A plate comes down on the rim of a harvest crate to steady it. At each end of the plate, one of these parts reaches down outside the crate's long wall and guides the plate into line.

- Plate: aluminium, 10 mm thick, 158 wide and 358 long, with 9 mm holes for M8, 58 mm to each side of its middle and 7.5 mm in from the end.
- Crate: 316 mm wide, centred under the plate when in line; its rim stops 4 mm below the plate.
- It must catch a crate that stands 15 mm out of line, and leave about 5 mm free on each side once it is down.
- Downward push: 350 N, which may all land on one part.
- Room: 65 mm below the plate; under that a crate turns.
- Quantity 20 a year; low mass, as it hangs from piston rods.

The part is a flat bar on edge, so it is cut by laser from 15 mm plate of 6061-T6, which is light and needs no paint. Only the bevel is milled.

The thickness comes from the screws. They enter the top edge from above, and an M8 thread in 15 mm leaves 3.5 mm of metal on each side. Set flush with the plate's ends, the two lips stand 328 mm apart and leave the crate 6 mm a side.

The lip hangs 42 mm down, well inside the room. The bevel takes 12 mm off the inner face at the foot and rises at 30 degrees from the vertical, so a crate is caught from 6 + 12 = 18 mm out of line. Above it about 21 mm of straight face is left to hold the crate.

If the whole 350 N lands on one bevel, it pushes sideways with about 600 N. That pulls each screw with 600 x 42 / (2 x 7.5) = 1.7 kN, easy for M8 threads 20 mm deep.

The model, in FreeCAD:

```python
"""Presser lip. Hangs from y = 0; the bevel on its inner face leads it over the crate's rim."""

import FreeCAD as App
import Part
from FreeCAD import Vector

RIGHT = Vector(1, 0, 0)
REAR = Vector(0, 1, 0)
SIDES = (-1, 1)
PRESSER_W = 158
LIP_T, LIP_H, LIP_R, LIP_SCREW_X = 15, 42, 5, 58
LIP_LEAD, LIP_BEVEL, LIP_THREAD = 12, 30, 20  # the lips clear the crate by 6 a side, and catch it from 18

LIP_HOLES = [Vector(s * LIP_SCREW_X, 0, LIP_T / 2) for s in SIDES]


def bores(shape, places, d, deep):
    """Blind holes going in from the rear face."""
    return shape.cut([Part.makeCylinder(d / 2, deep, p, -REAR) for p in places])


lip = Part.makeBox(PRESSER_W, LIP_H, LIP_T, Vector(-PRESSER_W / 2, -LIP_H, 0))
corners = [
    e for e in lip.Edges
    if abs(e.CenterOfMass.y + LIP_H) < 1e-6 and abs(e.CenterOfMass.z - LIP_T / 2) < 1e-6
]
lip = lip.makeFillet(LIP_R, corners)

bevel = Part.makeBox(2 * PRESSER_W, 2 * LIP_H, LIP_H, Vector(-PRESSER_W, -LIP_H, 0))
bevel.Placement = App.Placement(
    Vector(0, -LIP_H, LIP_T - LIP_LEAD), App.Rotation(RIGHT, LIP_BEVEL)
) * bevel.Placement
lip = lip.cut(bevel)

lip = bores(lip, LIP_HOLES, 8, LIP_THREAD)

result = lip
Part.show(result)
```
